Two of these sit on the ends of a servo stator's steel core, where they carry the coil heads. 40,000 a year. Heights (mm) count from the core's end face.

- Core: twelve teeth 11 wide, from 41 to the yoke's flat at 53 from the axis. Four radial slots, 3.2 long and 2.7 wide, on a 111.2 circle, at 45° and every 90°, where a tooth stands.
- Slot insulation stands 2.8 out along the teeth; the coils must turn over above it.
- Coils: 260 turns of 0.355 wire, building 4.2 high at the bore end and 7.2 at the yoke.
- At one end a wiring ring rests at 11.5, located by twelve lugs at radius 53.9, midway between the teeth.
- Keep outside radius 39.3, where the rotor passes, and inside 59. At the wiring ring's end a lug of the housing, 8 wide and from 0.5 to 6.3 high, reaches in to 55.4 behind one tooth, 30° from the nearest radial slot. Height limit 15, or 10 within radius 42.5.
- Winding at 155 °C, hot varnish.

Twelve loose bobbins would each need placing, so one moulding serves all the teeth at an end. PPS with 40 % glass stays stiff at 155 °C and in hot varnish.

Each tooth gets a saddle 3.5 mm high, so the wire turns above the slot insulation. Its upper edges are rounded to 0.7 mm to spare the enamel. It is hollow underneath, which keeps its top and sides at 1.5 mm and avoids sink marks there. Its ends are thicker: 1.95 mm with the cheek and 2.25 mm with the wall at the yoke.

A cheek 8.5 mm high holds the coil at the bore end. At the yoke a twelve-sided wall, 11.5 mm high, stands just above the coil's top at 10.7 mm. Its rim is the wiring ring's seat, and its corners take the lugs.

A ring this size shrinks by an amount that varies. Four 2.5 mm pegs stand in the core's radial slots, with 0.1 mm of play sideways and 0.35 mm in and out. They centre the part whatever the shrinkage.

The model, in CadQuery:

```python
"""Tooth insulator. One end of all twelve bobbins: a wall on the yoke, and a saddle with a cheek on each tooth."""

import math
import cadquery as cq

BOSS_DRAFT = 2
ROOT_R = 0.8
TEETH = 12
TOOTH_W = 11
TOOTH_SHOE = 41  # from the axis to the back of the shoe
TOOTH_YOKE = 53  # and to the yoke
LINER_END = 2.8  # the slot insulation stands this far out of both ends of the core: the least creepage from winding to iron
INSULATOR_DRAFT = 0.5
INSULATOR_WALL = (1.5, 11.5)  # thickness, height
INNER_CHEEK = (1.2, 19.2, 8.5)  # thickness, width, height
SADDLE_R = 0.7
SADDLE_H = LINER_END + SADDLE_R
PEG = (2.5, 3)  # diameter, length
PEG_FOOT_D = 4.6
PEG_ANGLE = 45
PEG_PCD = 111.2


def polar(radius, angle):
    return radius * math.cos(math.radians(angle)), radius * math.sin(math.radians(angle))


def ring_of(pcd, count, start):
    return [polar(pcd / 2, start + 360 * k / count) for k in range(count)]


def lean(length, draft):
    return abs(length) * math.tan(math.radians(draft))


PEGS = ring_of(PEG_PCD, 4, PEG_ANGLE)
HALF_SLOT = 180 / TEETH

(wall, high), (cheek, wide, cheek_h) = INSULATOR_WALL, INNER_CHEEK


def over_corners(apothem):
    return 2 * apothem / math.cos(math.radians(HALF_SLOT))


def drafted_polygon(apothem, way):
    """A solid with one flat per tooth, drawn in (way = 1) or out (way = -1) towards the top."""
    return (
        cq.Workplane("XY")
        .polygon(TEETH, over_corners(apothem))
        .workplane(offset=high)
        .polygon(TEETH, over_corners(apothem - way * lean(high, INSULATOR_DRAFT)))
        .loft(ruled=True)
    )


saddle = (
    cq.Workplane("XY", origin=(TOOTH_SHOE - cheek / 2, 0, 0))
    .box(TOOTH_YOKE - TOOTH_SHOE + (cheek + wall) / 2, TOOTH_W, SADDLE_H, centered=(False, True, False))
    .edges("|X and >Z")
    .fillet(SADDLE_R)
)
inner_cheek = (
    cq.Workplane("XY", origin=(TOOTH_SHOE - cheek / 2, 0, 0))
    .rect(cheek, wide)
    .extrude(cheek_h, taper=INSULATOR_DRAFT)
)
pocket = (
    cq.Workplane("XY", origin=((TOOTH_SHOE + TOOTH_YOKE) / 2, 0, 0))
    .placeSketch(
        cq.Sketch().rect(TOOTH_YOKE - TOOTH_SHOE - wall, TOOTH_W - 2 * wall).vertices().fillet(ROOT_R)
    )
    .extrude(SADDLE_H - wall, taper=BOSS_DRAFT)
)
bobbin = saddle.union(inner_cheek).cut(pocket)

insulator = drafted_polygon(TOOTH_YOKE + wall, 1).cut(drafted_polygon(TOOTH_YOKE, -1))
for k in range(TEETH):
    insulator = insulator.union(bobbin.rotate((0, 0, 0), (0, 0, 1), HALF_SLOT + 360 * k / TEETH))

feet = cq.Workplane("XY").pushPoints(PEGS).circle(PEG_FOOT_D / 2).extrude(wall)
peg = cq.Solid.makeCone(PEG[0] / 2 - 0.15, PEG[0] / 2, PEG[1], pnt=cq.Vector(0, 0, -PEG[1]))
pegs = cq.Workplane("XY").pushPoints(PEGS).eachpoint(lambda loc: peg.moved(loc), combine=True)

result = insulator.union(feet).union(pegs)
```
